- The part ties the front and rear ends of a field robot's side frame, and carries the rails of its picking arms.
- Datum: the beam's middle; y runs along it, z up.
- It is welded between two upright plates whose faces are 1,112 mm apart.
- A flat sill lies on top, at z = 30, held by M6 screws at x = ±20, y = ±200.
- Two angle brackets sit on the outer flank, at x = -40. Each has two M6 screws at z = 0, 40 mm to either side of y = ±470.
- The screws must go in from outside, after welding and coating.
- The arms push with up to 950 N across the beam at y = -470.
- It stands in rain all year.
- Yearly need: 20.

A closed tube suits a beam that is loaded from above and from the side: 80 x 60 x 2.5 in S235, sawn to 1,112 mm and laid with its wide side flat, so that sill and brackets find their faces.

The arms' push acts 86 mm from one end and bends the beam with about 950 × 86 × 1,026 / 1,112 = 75 N m. On about 15,200 mm³ that is 5 MPa. Strength is no issue; what counts is a wall that holds threads.

Nobody can reach inside once the ends are welded shut, so the screws go into blind rivet nuts. They need eight 9 mm holes: four in the top and four in the outer flank. The nuts are set after powder coating, which keeps their threads clean. The holes are drilled in a jig, because sill and brackets must fit on both frames.

A 6.6 mm hole in the middle of the underside lets water out.

The model, in build123d:

```python
"""Upper side beam."""

from build123d import *

LEG_Y = 585
TUBE_W, TUBE_D, TUBE_WALL, LIGHT_WALL, TUBE_R = 80, 60, 2.5, 2, 4
SIDE_HALF = LEG_Y - TUBE_D / 2
CROSS = 50
HEAD_T = 4
CHEEK_IN = LEG_Y - CROSS / 2 - HEAD_T
DRAIN = 6.6
RIVET_NUTS = {5: (7, 10, LIGHT_WALL), 6: (9, 12, TUBE_WALL)}  # hole, length as set, wall
SILL_SCREWS = [(x, y) for x in (-20, 20) for y in (-200, 200)]
RAIL_Y = 470
ANGLE_SCREWS = (-40, 40)
EAST = (1, 0, 0)
FRONT = (0, -1, 0)
UP = (0, 0, 1)
DOWN = (0, 0, -1)
ORIGIN, BOTH, CUT = (0, 0, 0), (-1, 1), Mode.SUBTRACT
FROM_BASE = (Align.CENTER, Align.CENTER, Align.MIN)
ALONG_Y = Plane(ORIGIN, x_dir=EAST, z_dir=FRONT)  # sketches in x and z


def span(size, middle=0):
    return middle - size / 2, middle + size / 2


def boss(d, points, way, length, mode=Mode.ADD):
    """Cylinders that start at the points and run along way."""
    with Locations(*[Plane(p, z_dir=way).location for p in points]):
        Cylinder(d / 2, length, align=FROM_BASE, mode=mode)


def drill(d, points, way, depth):
    boss(d, points, way, depth, CUT)


def prism(plane, outline, start, end, radius=0, mode=Mode.ADD):
    """A polygon in the plane, extruded from start to end along its normal."""
    with BuildSketch(plane.offset(start), mode=Mode.PRIVATE) as sketch:
        with BuildLine():
            Polyline(*outline, close=True)
        make_face()
        if radius:
            fillet(sketch.vertices(), radius)
    extrude(sketch.sketch, amount=end - start, dir=plane.z_dir, mode=mode)


def slab(plane, xs, ys, start, end, radius=0, mode=Mode.ADD):
    """A rectangle with round corners, extruded."""
    prism(plane, [(xs[0], ys[0]), (xs[1], ys[0]), (xs[1], ys[1]), (xs[0], ys[1])], start, end, radius, mode)


def box_tube(plane, w, h, wall, radius, start, end):
    slab(plane, span(w), span(h), start, end, radius)
    slab(plane, span(w - 2 * wall), span(h - 2 * wall), start, end, radius - wall, CUT)


def side_beam(half=SIDE_HALF, wall=LIGHT_WALL):
    box_tube(ALONG_Y, TUBE_W, TUBE_D, wall, TUBE_R, -half, half)
    drill(DRAIN, [(0, 0, -TUBE_D / 2)], UP, wall)


with BuildPart() as beam:
    side_beam(CHEEK_IN, TUBE_WALL)
    drill(RIVET_NUTS[6][0], [(x, y, TUBE_D / 2) for x, y in SILL_SCREWS], DOWN, TUBE_WALL)
    drill(RIVET_NUTS[6][0], [(-TUBE_W / 2, k * RAIL_Y + y, 0) for k in BOTH for y in ANGLE_SCREWS], EAST, TUBE_WALL)

result = beam.part
```
